- Upright inside a wafer-coating cabinet. It holds one edge of the partition between two process rooms and one end of the beam under the decks.
- Datum: lower end. It stands between two slotted rails 1,540 mm apart, whose slots take M8 button heads.
- Outer face: lies against a rail and an upright, which have M6 threads on the stud's centreline at heights 636 and 756.
- Rear face: the partition sheet needs M5 on the centreline at 910 and 1,410.
- Inner face: the beam's bracket needs M6 at 501. The beam brings a quarter of an estimated 215 kg, or 530 N.
- During assembly a 15 mm deck is lowered beside the inner face with 2 mm to spare, from 30 mm above its resting height of 601 to 616.
- Clean room, with traces of solvent vapour behind the partition. 60 needed a year.

The stud has to take fixings on two faces and be screwed through to the frame behind a third. A slotted 6063 profile, 40 mm square, does this with little drilling: the partition and the bracket hold in its slots.

It is sawn to 1,540 mm and its core is tapped M8 at both ends, 24 mm deep. The heads of those screws slide into the rails' slots.

Two 6.6 mm holes at 636 and 756 mm let M6 screws through to the rail and upright outside. They are countersunk on the inner face, where the cone bears on the two lips of the slot. A cap head would stand 6 mm out, and the deck passes the lower screw with only 2 mm of room.

The load is small: 530 N over some 800 mm² at a drilled section is under 1 MPa. The beam rests on the bracket's 38 mm leg, so at most 58 mm off the stud's axis. That bends the stud with up to 31 N m, which over a section modulus of some 7,000 mm³ adds 4.4 MPa. The profile yields at about 170 MPa.

The part in OpenSCAD (millimetres):

```openscad
// Partition stud, centred on the origin, with its inner face towards -x.
// The heights below are from the room's floor; the stud's lower end is at SILL_Z.

$fn = 96;

CLEAR_6 = 6.6;
SUNK_HEAD_6 = 13.44;  // across
FRAME_Z = 110;
FRAME_HEIGHT = 1700;
CELL = 40;
POST = 80;
SLOT_MOUTH = 8.2;
SLOT_LIP = 4.3;
SLOT_WIDTH = 20;
SLOT_DEPTH = 12.2;
CORE_D = 6.8;
CORE_TAP = 24;
FRAME_TOP = FRAME_Z + FRAME_HEIGHT;
SILL_Z = FRAME_Z + POST;
LINTEL_Z = FRAME_TOP - POST;
WAIST_Z = 806;
WAIST_TOP = WAIST_Z + POST;
STUD_BOLTS_Z = [WAIST_Z + CELL / 2, WAIST_TOP + 60];
CORNER_RADIUS = 2;
eps = 0.01;


// Outline of one slot, with its mouth on the x axis and its floor towards -y.
module slot() {
    flank = [
        [SLOT_MOUTH / 2, 1],
        [SLOT_MOUTH / 2, -SLOT_LIP],
        [SLOT_WIDTH / 2, -SLOT_LIP],
        [SLOT_WIDTH / 2, -7],
        [4.8, -SLOT_DEPTH]
    ];
    polygon(concat(
        [for (i = [4 : -1 : 0]) flank[i]],
        [for (p = flank) [-p[0], p[1]]]
    ));
}


// Slotted aluminium section of one cell, along z and centred on the origin.
module profile(length) {
    linear_extrude(height = length, center = true)
        difference() {
            offset(r = CORNER_RADIUS) offset(delta = -CORNER_RADIUS)
                square(CELL, center = true);
            for (a = [0 : 90 : 270])
                rotate(a) translate([0, CELL / 2]) slot();
            circle(d = CORE_D);
        }
}


module tapped_ends(length) {
    for (end = [0, 1])
        mirror([0, 0, end])
            translate([0, 0, length / 2 - CORE_TAP])
                cylinder(d = 8, h = CORE_TAP + eps);
}


module light_member(length) {
    difference() {
        profile(length);
        tapped_ends(length);
    }
}


// Countersunk hole from the origin up along z, with a 90 degree head.
module countersunk_hole(d, head, depth) {
    translate([0, 0, -eps]) {
        cylinder(d = d, h = depth + 2 * eps);
        cylinder(r1 = head / 2 + eps, r2 = 0, h = head / 2 + eps);
    }
}


difference() {
    light_member(LINTEL_Z - SILL_Z);
    for (z = STUD_BOLTS_Z)
        translate([-CELL / 2, 0, z - (LINTEL_Z + SILL_Z) / 2])
            rotate([0, 90, 0])
                countersunk_hole(CLEAR_6, SUNK_HEAD_6, CELL);
}
```
